Design the piece that ties a drawer rail to the rear post of a 19-inch rack. Posts stand anywhere from 520 to 730 mm behind the front rack face. The rail's front ears, 1.5 mm thick, lie on that face, and their front is the datum for all other depths; heights are from the rail's middle.

The rail is a steel channel, 40.5 mm high inside and ending at 502. Its 1.5 mm web has two slots for M4 screws with 1 mm heads outside: screw centres may lie from 110 to 337 at height +6.2, and from 262 to 489 at height −6.2. Between 29 and 213, strips 3 mm thick lie on the web, with their inner edges at ±10.5. The drawer passes 3.5 mm inside the web's inner face, but its own screw collars, 5.5 across and at mid-height, stand 1.3 out toward that face.

The post takes M6 screws at heights 0 and ±15.875, 11.65 mm outboard of that face. The rail's end can push the post joint up or down with 75 N. Annual need: 6,000, left and right together.

This is a flat arm that lies on the rail's web, slides along it and is clamped from outside. HC260LA steel, 1.5 mm, blanked, bent, brushed and powder coated.

Two M4 collars are drawn and tapped in the sheet, 152 mm apart and staggered to match the slots. They project 1.3 mm inward, which leaves 0.7 to the drawer; loose nuts would not fit. The drawer's own collars pass 0.7 from the arm's flat, and run between the heights of these two with 0.7 a side. Two screws carry the moment against the slots' edges, where a single one would let the arm pivot.

The arm is 37.5 high. Its front end narrows to a tongue 20.4 high that runs between the strips with 0.3 mm a side; the broad part starts at 230, behind them. With 75 N at the ear, 251 mm behind the rear clamp, the front clamp holds 124 N. At the tongue's root, 120 mm from it, that makes 14,900 N mm over 104 mm³, about 143 MPa. This is just over the 140 MPa taken as the least yield stress of DC01, which would leave the tongue no margin. The steel is therefore HC260LA, which yields at 240 MPa or more and leaves a factor of 1.7; a load test must confirm it.

At the shortest setting the ears' rear face is at 513, and 227 of slot travel takes it to 740; that is 511.5 to 738.5 behind the rack face. There are three slotted ears, since all three rear holes are free.

The part in FreeCAD (millimetres):

```python
"""Rear bracket, right side: x from the rack's middle, y back from the front of the rail's front ears, z up from the rail's middle."""

import math

import FreeCAD as App
import Part
from FreeCAD import Vector

HEIGHT = 43.5
MID = HEIGHT / 2
EAR_TIP, EAR_HOLE, EAR_PITCH, EAR_SLOT, EAR_H, EAR_L = 241.3, 232.55, 15.875, (10, 6.6), 11.75, 15.8
THICK = 1.5  # HC260LA steel; DC01 could yield at the tongue's root
BREAK = 0.25  # cut edges that a hand meets are broken so far
RAIL_X = 222.4
STRIP_Z = (10.5, 18.5)
WEB = MID - 2 * THICK - 1.5  # height where the outer ears' bends end, 1.5 short of the arm's edge
REAR_EAR, BRACKET_FRONT, TONGUE_FRONT = 513, 230, 100
CLAMPS = ((110, 6.2), (262, -6.2))


def plate(x, y, height):
    """A flat piece of the web, from y[0] to y[1]."""
    return Part.makeBox(THICK, y[1] - y[0], height, Vector(x, y[0], -height / 2))


def fold(x, low, high):
    """Sheet bent from the web into an ear."""
    height = high - low
    centre = Vector(x + 2 * THICK, REAR_EAR - 2 * THICK, low)
    bend = Part.makeCylinder(2 * THICK, height, centre).cut(Part.makeCylinder(THICK, height, centre))
    bend = bend.common(Part.makeBox(2 * THICK, 2 * THICK, height, Vector(x, centre.y, low)))
    flat = Part.makeBox(EAR_HOLE - centre.x, THICK, height, Vector(centre.x, REAR_EAR - THICK, low))
    return bend.fuse(flat)


def slot(z):
    """Cutter for one slot, as thick as the sheet."""
    length, width = EAR_SLOT
    y = REAR_EAR - THICK
    left, right = EAR_HOLE - (length - width) / 2, EAR_HOLE + (length - width) / 2
    top, bottom = z + width / 2, z - width / 2
    outline = [
        Part.LineSegment(Vector(left, y, top), Vector(right, y, top)),
        Part.Arc(Vector(right, y, top), Vector(EAR_HOLE + length / 2, y, z), Vector(right, y, bottom)),
        Part.LineSegment(Vector(right, y, bottom), Vector(left, y, bottom)),
        Part.Arc(Vector(left, y, bottom), Vector(EAR_HOLE - length / 2, y, z), Vector(left, y, top)),
    ]
    return Part.Face(Part.Wire([piece.toShape() for piece in outline])).extrude(Vector(0, THICK, 0))


def ears(sheet, heights, size=EAR_H):
    """Slotted tabs for M6 rack screws."""
    for z in heights:
        tab = Part.makeBox(EAR_L, THICK, size, Vector(EAR_TIP - EAR_L, REAR_EAR - THICK, z - size / 2))
        corners = [edge for edge in tab.Edges if abs(edge.tangentAt(edge.FirstParameter).y) > 0.99]
        sheet = sheet.fuse(tab.makeFillet(2, corners)).cut(slot(z))
    return sheet


def brushed(sheet):
    """The piece with its cut edges broken along both faces of the sheet, through every bend."""
    flats = [face for face in sheet.Faces if isinstance(face.Surface, Part.Plane)]
    rounds = [face for face in sheet.Faces if isinstance(face.Surface, Part.Cylinder)]
    skin = [
        *[f for f in flats if abs(f.Surface.Axis.x) > 0.99 and f.CenterOfMass.x < RAIL_X],
        *[f for f in rounds if f.CenterOfMass.x < RAIL_X],
        *[f for f in flats if abs(f.Surface.Axis.y) > 0.99 and f.CenterOfMass.y > REAR_EAR - THICK - BREAK],
    ]
    edges = [edge for face in skin for edge in face.Edges]
    arrises = []
    for face in skin:
        for edge in face.Edges:
            if sum(edge.isSame(other) for other in edges) > 1:
                continue  # a bend line, inside the skin
            first, last = edge.FirstParameter, edge.LastParameter
            start = edge.valueAt(first)
            out = face.normalAt(*face.Surface.parameter(start))
            side = edge.tangentAt(first).cross(out)
            corners = [start + d * BREAK for d in (out, side, out * -1, side * -1, out)]
            section = Part.Face(Part.makePolygon(corners))
            if isinstance(edge.Curve, Part.Circle):
                arris = section.revolve(edge.Curve.Center, edge.Curve.Axis, math.degrees(last - first))
            else:
                arris = section.extrude(edge.valueAt(last) - start)
            arrises.append(arris)
    return sheet.cut(arrises).removeSplitter()


x = RAIL_X - 2 * THICK
bracket = plate(x, (BRACKET_FRONT, REAR_EAR - 2 * THICK), HEIGHT - 4 * THICK)
bracket = bracket.fuse(plate(x, (TONGUE_FRONT, BRACKET_FRONT), 2 * STRIP_Z[0] - 0.6))  # runs between the guides
for low, high in ((MID - EAR_H, WEB), (-WEB, EAR_H - MID), (-7, 7)):
    bracket = bracket.fuse(fold(x, low, high))
bracket = ears(bracket, (-EAR_PITCH, EAR_PITCH))
bracket = ears(bracket, (0,), 14)
bracket = brushed(bracket.removeSplitter())

# Tapped collars, drawn through the sheet; their round holes stay square
for y, z in CLAMPS:
    base = Vector(x + THICK, y, z)
    bracket = bracket.fuse(Part.makeCylinder((4 + THICK) / 2, THICK + 1.3, base, Vector(-1, 0, 0)))
    bracket = bracket.cut(Part.makeCylinder(4 / 2, THICK + 2, base, Vector(-1, 0, 0)))

result = bracket.removeSplitter()
Part.show(result)
```
